- Middle reduction in the steering of a pool cleaner. It runs submerged, without grease, in both directions, at about 13 rpm.
- Heights are from the deck's top face.
- Turns on a fixed steel pin, 4 mm in diameter, that ends at 18 mm. A boss round the pin ends at 4.8 mm.
- Driven by a 12-tooth pinion of module 1, shift +0.3, 37.5 mm away, from 3.7 to 10.2 mm.
- Drives an 80-tooth wheel of module 1.25, shift −0.3, 57.5 mm away, from 11.2 to 17.2 mm. All teeth have a 20° pressure angle.
- A bearing boss 47.8 mm across stands on the driven wheel's axis, below that wheel.
- A fixed ceiling lies at 20.2 mm. No clip or screw can be reached here.
- Worst load: 0.63 N m at the 80-tooth wheel when the cleaner is jammed.
- 20,000 a year.

The centre distances settle the teeth: 63 of module 1 below, and 12 of module 1.25 above. Both are moulded in one piece of acetal, which runs wet on steel and needs no key between wheel and pinion.

A jam puts 0.63 / 0.050 = 13 N on the upper teeth. Over 5.9 mm of shared face, with a form factor of 0.3, that is 13 / (5.9 × 1.25 × 0.3) = 6 MPa, which is low for acetal. The pinion has a shift of +0.3 against undercut, and the wheel −0.3 to suit its own mate.

The wheel is 4.2 mm thick and ends 2 mm below the driven wheel. Its 32.2 mm tip radius clears the bearing boss by 1.4 mm. Recesses keep the web at 2.5 mm, near the wall of the rim. The upper 5 mm of the pinion is solid, 4.2 mm from bore to tooth root; it cools last, and the mould must hold its pressure until it has set, against sinks and voids.

A 7.6 mm hub rises to 0.3 mm below the ceiling, which keeps the gear on its pin. The bore is 4.1 mm at the top and widens downward for draft.

The part in CadQuery (millimetres):

```python
"""Intermediate gear. The fixed ceiling keeps it on its pin.

z = 0 is the wheel's underside, 5 mm above the deck's top face.
BED_Z, MIDDLE_Z and CONE_GEAR_Z count from a level 139 mm below that face.
"""

import math
import cadquery as cq

PIN_DRAFT = 0.55
PIN_PLAY = 0.2
SHELL_WALL = 2.8
BED_Z = 162
MODULE = 1
CONE_MODULE = 1.25
PINION = 12
MIDDLE_TEETH = 63
SHIFT = 0.3
MIDDLE_SHAFT = 4
MIDDLE_Z, CONE_GEAR_Z, FACE = 144, 150.2, 6


def polar(r, angle):
    return r * math.cos(math.radians(angle)), r * math.sin(math.radians(angle))


def tan(angle):
    return math.tan(math.radians(angle))


def turned(points):
    """A ring or hub from its section (radius, z), anticlockwise."""
    return cq.Workplane("XZ").polyline(points).close().revolve(360, (0, 0, 0), (0, 1, 0))


def involute(pressure_angle):
    return math.tan(pressure_angle) - pressure_angle


def teeth(count, module, z0, z1):
    """A spur gear's blank. Pinions have a positive profile shift, their wheels a negative one.

    Involute teeth, 20 degrees, with a backlash of 0.2 module a pair; the first tooth points along +x.
    """
    shift = SHIFT if count == PINION else -SHIFT
    pitch = module * count / 2
    base, tip, root = pitch * math.cos(math.radians(20)), pitch + module * (1 + shift), pitch - module * (1.25 - shift)

    def half(r):
        """Half a tooth's angle at radius r."""
        flank = involute(math.radians(20)) - involute(math.acos(min(base / r, 1)))
        return math.degrees((math.pi / 2 + 2 * shift * tan(20) - 0.1) / count + flank)

    middle_r = (root + tip) / 2
    profile = cq.Workplane("XY", origin=(0, 0, z0)).moveTo(*polar(root, -half(root)))
    for k in range(count):
        middle = 360 * k / count
        profile = (
            profile.threePointArc(polar(middle_r, middle - half(middle_r)), polar(tip, middle - half(tip)))
            .lineTo(*polar(tip, middle + half(tip)))
            .threePointArc(polar(middle_r, middle + half(middle_r)), polar(root, middle + half(root)))
            .lineTo(*polar(root, middle + 360 / count - half(root)))
        )
    return profile.close().extrude(z1 - z0)


top, hub, rim = CONE_GEAR_Z + FACE - 0.1 - MIDDLE_Z, BED_Z - SHELL_WALL - 0.3 - MIDDLE_Z, MODULE * MIDDLE_TEETH / 2 - 4

post = cq.Workplane("XY", origin=(0, 0, top)).circle(7.6 / 2).extrude(hub - top)
bore_r = (MIDDLE_SHAFT + PIN_PLAY / 2) / 2
bore = cq.Workplane(obj=cq.Solid.makeCone(bore_r + hub * tan(PIN_DRAFT), bore_r, hub))

result = (
    teeth(MIDDLE_TEETH, MODULE, 0, 4.2)
    .cut(turned([(9.8, 2.5), (rim - 0.2, 2.5), (rim, 5), (9.6, 5)]))
    .union(teeth(PINION, CONE_MODULE, 4.2, top))
    .cut(turned([(3.7, 0), (7.6, 0), (7.4, 1.7), (5.1, 1.9), (5, 7), (3.8, 7)]))
    .union(post)
    .cut(bore)
)
```
